This cover closes the gear side of a small servo, carries the front ends of four shafts and bolts to a robot bracket. We need 5,000 a year.

Datum: output axis, z outward, x along the body, mm. The seam is at z 8.5, with a 45.22x24.72 outline from x -10.11 and near corners cut 2.7. Seats: ball bearing 13x3.5 at (0,0), inner face z 9.9; with inner faces at z 11.4, ball bearing 6x2.3 at (18.87,4.39), bush 3x2.1 with 4x0.4 flange at (20.43,-3.87), and bush 5x2.4 at (11.00,-3.36). A 14.3 mm wheel turns about the flanged bush up to z 11.2, and a 15.6 mm one about the 5 mm bush up to z 9.65.

Outside, a 20 mm disc turns over a face at z 14.5, on a 6 mm shaft. The bracket sits at z 16, with M2 screws at (8.3,±10.25) and (29,±10.25). Four M2 case screws, heads 3.4x1.3, pass at (-7,±9.3) and (32.75,±10). Dowels of 2 mm stand 2 mm proud at (-4.2,10.3) and (33.2,-6.9).

At stall the 13 mm bearing takes 230 N, or 300 N with the force of a 100 mm lever, and the 5 mm bush 360 N.

Four shafts must line up with seats in another piece, so every seat and both dowel holes are milled from the inside in one set-up. The stepped outer face follows in a second. The material is 6061-T6, black anodised: stiff and light, with no casting tool to pay for.

The outside steps from the disc's face at z 14.5 up to the bracket's at z 16. An arc of 11.2 mm radius clears the 20 mm disc by 1.2 mm. A 14 mm wide panel rises to z 17.1 over the blind seats; it leaves 1.7 mm of metal over the deepest drill point. The 5 mm bush's seat reaches 2.2 mm in under the disc's face, where only 0.7 mm is left. The panel stands 1.1 mm past the bracket's face, so the bracket must be open there.

Inside, pockets follow the two lower steps, with about 1 mm left as floor there and 2.1 mm under the panel. The 13 mm bearing's boss is tied to the 5 mm bush's, since their shafts push each other apart. The near screw heads sink into counterbores 1.4 mm deep, below the disc. The far ones stand in open reliefs and stay 0.2 mm under the bracket's face.

The part in build123d (millimetres):

```python
"""Front cover."""

from collections import namedtuple
from math import acos, atan2, cos, degrees, dist, radians, sin, tan
from build123d import *

def polar(radius, angle, centre=(0, 0)):
    return centre[0] + radius * cos(radians(angle)), centre[1] + radius * sin(radians(angle))


def bearing_of(a, b):
    """The direction from a to b, in degrees."""
    return degrees(atan2(b[1] - a[1], b[0] - a[0]))


def both_sides(x, y):
    return [(x, y), (x, -y)]


LENGTH = 45.22
WIDTH = 24.72
NEAR_END = -10.11
FAR_END = NEAR_END + LENGTH
NEAR_CHAMFER, CORNER_R = 2.7, 2
LOW_FACE, LEDGE, PANEL = 14.5, 16, 17.1  # the three steps of the outside
FRONT_SEAM = 8.5
EDGE, SEAM_EDGE = 0.2, 0.1
LEDGE_START = 5.65
DISC_CLEAR_R = 11.2
LEDGE_TIP_R = 0.4
EDGE_RUN_OUT = 1.7  # the low faces' chamfer ends this far before the ledges
PANEL_WIDTH, PANEL_TIP_R, PANEL_CHAMFER = 14, 0.6, 0.9
RECESS_D, RECESS_DEPTH, SHAFT_HOLE_D = 10.5, 0.4, 6.3
RELIEF_R, RELIEF_SIDE_R, RELIEF_END_R = 2, 1.3, 0.8
NEAR_SCREWS, FAR_SCREWS = both_sides(-7, 9.3), both_sides(32.75, 10)
CASE_SCREWS = NEAR_SCREWS + FAR_SCREWS
COUNTERBORE_D, COUNTERBORE_DEPTH = 4, 1.4
SCREW_HOLE_D = 2.3
MOUNT_Y = 10.25
NEAR_MOUNTS = both_sides(8.3, MOUNT_Y)
FRONT_MOUNTS = NEAR_MOUNTS + both_sides(29, MOUNT_Y)
Thread = namedtuple("Thread", "d pitch tapped drilled", defaults=[None])
MOUNT_THREAD = Thread(2, 0.4, 3, 3.7)  # depths
MOUTH = 0.1  # countersink at tapped holes
NEAR_DOWEL, FAR_DOWEL = (-4.2, 10.3), (33.2, -6.9)
DOWELS = [NEAR_DOWEL, FAR_DOWEL]
DOWEL_D = 2
DOWEL_SLIP_D, DOWEL_SLIP_DEPTH = 2.02, 2.3  # in this cover
REAM_ROOM, REAM_STOCK = 0.6, 0.15  # a hole goes this far past the reamer's end, and is this much under its size
REAM_PILOT_D = DOWEL_D - REAM_STOCK
Stage = namedtuple("Stage", "module pinion wheel addendum backlash z0 z1")  # z0 to z1: the wheel's face
FIRST = Stage(0.3, 9, 44, 0.9, 0.03, 5.55, 6.35)
SECOND = Stage(0.3, 9, 47, 0.9, 0.03, 9.9, 11.2)
THIRD = Stage(0.3, 12, 51, 0.95, 0.025, 6.6, 9.65)
LAST = Stage(0.5, 11, 35, 0.95, 0.02, 0.7, 6.35)


def centres(stage):
    return stage.module * (stage.pinion + stage.wheel) / 2


OUTPUT_AT, MOTOR_AT = (0, 0), (25.5, 0)
FIRST_AT = polar(centres(FIRST), 146.5, MOTOR_AT)
THIRD_AT = polar(centres(LAST), -17)
SPAN = dist(THIRD_AT, FIRST_AT)
SPREAD = degrees(acos((SPAN**2 + centres(THIRD) ** 2 - centres(SECOND) ** 2) / (2 * SPAN * centres(THIRD))))
SECOND_AT = polar(centres(THIRD), bearing_of(THIRD_AT, FIRST_AT) - SPREAD, THIRD_AT)
BUSH_PROUD = 0.1
COVER_BUSH = SECOND.z1 + 0.2
Bush = namedtuple("Bush", "bore d length press flange_d", defaults=[0])
SMALL_BUSH = Bush(2, 3, 2.1, 0.016, 4)  # second shaft, 150 N and 43 MPa at stall
LARGE_BUSH = Bush(3.5, 5, 2.4, 0.02)  # third shaft's front, 360 N and 50 MPa
FLANGE, FLANGE_ROOM_D = 0.4, 4.2
NOSE = 0.5  # a plain bush's thinner end leads it in, and reaches the floor past the reamer's end
Bearing = namedtuple("Bearing", "bore d width inner_ring_d outer_ring_bore relief_d z")
REAR_BEARING = Bearing(6, 13, 3.5, 7.8, 11.2, 11, -3.1)  # 686, static rating 440 N; it holds the output shaft's rear end, in the other piece, with 370 N at stall
FRONT_BEARING = REAR_BEARING._replace(z=9.9)  # 230 N at stall, 300 N with the force of a 100 lever
COVER_BEARING = Bearing(2, 6, 2.3, 3.1, 4.9, 5.4, COVER_BUSH)  # 692, 99 N: 53 N from the first shaft
BEARING_RELIEF = 0.15
BEARING_PRESS = 0.005
WALL = 1
FILLET, FINE_FILLET = 1.6, 1.3  # over the radius of the 3 and the 2.5 cutter
COLUMN_R, COVER_COLUMN_R = 2, 2.5  # metal round screws and dowels
SMALL_BOSS_R, LARGE_BOSS_R = 2.9, 3.4
WHEEL_ROOM = COVER_BUSH + BUSH_PROUD


def at(z, sketch):
    return Pos(Z=z) * sketch


def kinks(sketch):
    """The vertices at which an outline has a corner."""
    ends = [(edge @ t, edge % t) for edge in sketch.edges() for t in (0, 1)]
    ways = {vertex: [way for place, way in ends if (place - Vector(vertex)).length < 1e-4] for vertex in sketch.vertices()}
    return ShapeList(vertex for vertex, (a, b) in ways.items() if a.cross(b).length > 0.01)


def band(x0, x1, width=2 * WIDTH):
    """All between two places along the case."""
    with BuildSketch() as strip:
        with Locations(((x0 + x1) / 2, 0)):
            Rectangle(x1 - x0, width)
    return strip.sketch


def land(points, radius):
    """A boss round the given points, which may run out through a wall."""
    with BuildSketch() as boss:
        with Locations(points):
            Circle(radius)
        for a, b in zip(points, points[1:]):
            with Locations(Location(((a[0] + b[0]) / 2, (a[1] + b[1]) / 2), bearing_of(a, b))):
                Rectangle(dist(a, b), 2 * radius)
    return boss.sketch


def wall_boss(place, radius):
    """A boss that stands against the nearer side wall."""
    return land([place, (place[0], 2 * place[1])], radius)


def case_outline():
    with BuildSketch() as outline:
        add(band(NEAR_END, FAR_END, WIDTH))
        chamfer(outline.vertices().group_by(Axis.X)[0], NEAR_CHAMFER)
        fillet(outline.vertices(), CORNER_R)
    return outline.sketch


def front_ledge():
    with BuildSketch() as ledge:
        add(band(LEDGE_START, FAR_END, WIDTH))
        Circle(DISC_CLEAR_R, mode=Mode.SUBTRACT)
        fillet(ledge.vertices().group_by(Axis.X)[0], LEDGE_TIP_R)
        with Locations([(x + RELIEF_R, y + RELIEF_R * y / abs(y)) for x, y in FAR_SCREWS]):
            RectangleRounded(4 * RELIEF_R, 4 * RELIEF_R, RELIEF_R, mode=Mode.SUBTRACT)
        fillet(kinks(ledge).group_by(Axis.X)[0], RELIEF_SIDE_R)
        fillet(kinks(ledge), RELIEF_END_R)
    return ledge.sketch


def front_panel():
    with BuildSketch() as panel:
        add(band(LEDGE_START, FAR_END, PANEL_WIDTH))
        Circle(DISC_CLEAR_R, mode=Mode.SUBTRACT)
        chamfer(panel.vertices().group_by(Axis.X)[-1], PANEL_CHAMFER)
        fillet(kinks(panel), PANEL_TIP_R)
    return panel.sketch


def room(wall=WALL, column=COLUMN_R, corner=FILLET):
    """The inside of the case: its walls, with a column in each corner for the screws and dowels."""
    with BuildSketch() as inside:
        add(band(NEAR_END + wall, FAR_END - wall, WIDTH - 2 * wall))
        with BuildSketch(mode=Mode.SUBTRACT):
            for screw in CASE_SCREWS:
                end, side = 2 * (FAR_END if screw[0] > 0 else NEAR_END), 2 * screw[1]
                held = sorted([screw] + [p for p in DOWELS if dist(p, screw) < 2 * COUNTERBORE_D], key=lambda p: abs(p[1]))
                corners = [(end, held[0][1]), *held, (held[-1][0], side), (end, side)]
                Polygon(*corners[:: 1 if end * side < 0 else -1], align=None)
            offset(amount=column)
    return pocket(inside.sketch, corner=corner)


def pocket(outline, *bosses, islands=(), corner=FILLET):
    """What bosses at the walls leave of an outline, with the corners that a cutter gives; islands stand free in it."""
    with BuildSketch() as left:
        add(outline)
        for boss in bosses:
            add(boss, mode=Mode.SUBTRACT)
        offset(amount=-corner)
        offset(amount=corner)
        for island in islands:
            add(island, mode=Mode.SUBTRACT)
    return left.sketch


def mount_bosses(places):
    return [wall_boss(place, COLUMN_R) for place in places]


def bearing_boss(bearing):
    return land([OUTPUT_AT], bearing.d / 2 + WALL)


def tied_bosses(*lands):
    """Bosses that run into each other, with the cutter's radius between them."""
    with BuildSketch() as boss:
        for part in lands:
            add(part)
        fillet(kinks(boss), FILLET)
    return boss.sketch


def bearing_and_rib(bearing):
    """The bearing's boss, tied to the third shaft's: the last mesh pushes them apart."""
    return tied_bosses(bearing_boss(bearing), land([OUTPUT_AT, THIRD_AT], LARGE_BOSS_R))


def cover_pockets():
    """The front cover's inside from the seam forward, as (outline, floor): gear room, wheel room, and two steps that follow the outer faces."""
    gears, bosses = room(column=COVER_COLUMN_R, corner=FINE_FILLET), [*mount_bosses(FRONT_MOUNTS), band(NEAR_END, NEAR_DOWEL[0])]
    tie = land([NEAR_MOUNTS[1], THIRD_AT], WALL)
    small = [tied_bosses(land([FIRST_AT], COVER_BEARING.d / 2 + WALL), land([FIRST_AT, SECOND_AT], SMALL_BOSS_R))]
    low_face = [land([OUTPUT_AT], DISC_CLEAR_R + WALL), band(NEAR_END, DISC_CLEAR_R), bearing_and_rib(FRONT_BEARING)]
    reliefs = [wall_boss(place, RELIEF_R + WALL) for place in FAR_SCREWS]
    return [
        (gears, FRONT_BEARING.z),
        (pocket(gears, *bosses, bearing_boss(FRONT_BEARING), corner=FINE_FILLET), WHEEL_ROOM),
        (pocket(gears, *bosses, bearing_and_rib(FRONT_BEARING), tie, islands=small, corner=FINE_FILLET), LOW_FACE - WALL),
        (pocket(gears, *bosses, *low_face, *reliefs, islands=small, corner=FINE_FILLET), LEDGE - WALL),
    ]


DOWN = (Align.CENTER, Align.CENTER, Align.MAX)


def section(points):
    """Half a section about Z, from (diameter, z) points."""
    with BuildSketch(Plane.XZ) as half:
        Polygon(*[(d / 2, z) for d, z in points], align=None)
    return half.sketch


def turned(points):
    with BuildPart() as round_body:
        revolve(section(points), Axis.Z)
    return round_body.part


def drill_point(d):
    return d / 2 / tan(radians(59))


def tapped(thread, mouth=MOUTH):
    core, d = thread.d - thread.pitch, thread.d
    return turned([(0, 0), (d + 2 * mouth, 0), (d, -mouth), (d, -thread.tapped), (core, -thread.tapped), (core, -thread.drilled), (0, -thread.drilled - drill_point(core))])


def reamed(d, depth, pilot=REAM_PILOT_D, mouth=EDGE):
    drilled = depth + REAM_ROOM
    return turned([(0, 0), (d + 2 * mouth, 0), (d, -mouth), (d, -depth), (pilot, -depth), (pilot, -drilled), (0, -drilled - drill_point(pilot))])


def bearing_seat_d(bearing):
    return bearing.d - BEARING_PRESS


def stepped_seat(d, depth, relief_d, relief):
    return turned([(0, 0), (d + 2 * EDGE, 0), (d, -EDGE), (d, -depth), (relief_d, -depth), (relief_d, -depth - relief), (0, -depth - relief)])


def bearing_seat(bearing, relief=BEARING_RELIEF, proud=0):
    """With a relief under the inner ring."""
    return stepped_seat(bearing_seat_d(bearing), bearing.width - proud, bearing.relief_d, relief)


def bush_seat(bush):
    return stepped_seat(bush.d, bush.length - BUSH_PROUD - NOSE, bush.d - REAM_STOCK, NOSE)


def flanged_seat():
    """For the small bush, which stops on its flange."""
    step = FLANGE - BUSH_PROUD
    with BuildPart() as hole:
        Cylinder(FLANGE_ROOM_D / 2, step, align=DOWN)
        with Locations((0, 0, -step)):
            add(reamed(SMALL_BUSH.d, SMALL_BUSH.length, SMALL_BUSH.d - REAM_STOCK, MOUTH))
    return hole.part


def from_front(z, *places):
    return [Location((x, y, z)) for x, y in places]


def from_rear(z, *places):
    return [Location((x, y, z), (180, 0, 0)) for x, y in places]


def front_edges(builder):
    return builder.faces().filter_by(Plane.XY).group_by(Axis.Z)[-1].edges()


def rear_edges(builder):
    return builder.faces().filter_by(Plane.XY).group_by(Axis.Z)[0].edges()


with BuildPart() as cover:
    extrude(at(FRONT_SEAM, case_outline()), LOW_FACE - FRONT_SEAM)
    chamfer(rear_edges(cover), SEAM_EDGE)
    chamfer(front_edges(cover), EDGE)
    extrude(at(LOW_FACE, case_outline() & band(LEDGE_START - EDGE_RUN_OUT, FAR_END)), -EDGE)
    extrude(at(LOW_FACE, front_ledge()), LEDGE - LOW_FACE)
    chamfer(front_edges(cover), EDGE)
    extrude(at(LEDGE - EDGE, front_panel()), PANEL - LEDGE + EDGE)
    chamfer(front_edges(cover), EDGE)
    for outline, floor in cover_pockets():
        extrude(at(FRONT_SEAM, outline), floor - FRONT_SEAM, mode=Mode.SUBTRACT)
    with Locations(from_front(LOW_FACE, OUTPUT_AT)):
        CounterBoreHole(SHAFT_HOLE_D / 2, RECESS_D / 2, RECESS_DEPTH)
    with Locations(from_front(LOW_FACE, *NEAR_SCREWS)):
        CounterBoreHole(SCREW_HOLE_D / 2, COUNTERBORE_D / 2, COUNTERBORE_DEPTH)
    with Locations(from_front(LOW_FACE, *FAR_SCREWS)):
        Hole(SCREW_HOLE_D / 2)
    with Locations(from_front(LEDGE, *FRONT_MOUNTS)):
        add(tapped(MOUNT_THREAD), mode=Mode.SUBTRACT)
    with Locations(from_rear(FRONT_BEARING.z, OUTPUT_AT)):
        add(bearing_seat(FRONT_BEARING), mode=Mode.SUBTRACT)
    with Locations(from_rear(WHEEL_ROOM, FIRST_AT)):
        add(bearing_seat(COVER_BEARING, REAM_ROOM, BUSH_PROUD), mode=Mode.SUBTRACT)
    with Locations(from_rear(WHEEL_ROOM, SECOND_AT)):
        add(flanged_seat(), mode=Mode.SUBTRACT)
    with Locations(from_rear(WHEEL_ROOM, THIRD_AT)):
        add(bush_seat(LARGE_BUSH), mode=Mode.SUBTRACT)
    with Locations(from_rear(FRONT_SEAM, *DOWELS)):
        add(reamed(DOWEL_SLIP_D, DOWEL_SLIP_DEPTH), mode=Mode.SUBTRACT)

result = cover.part
```
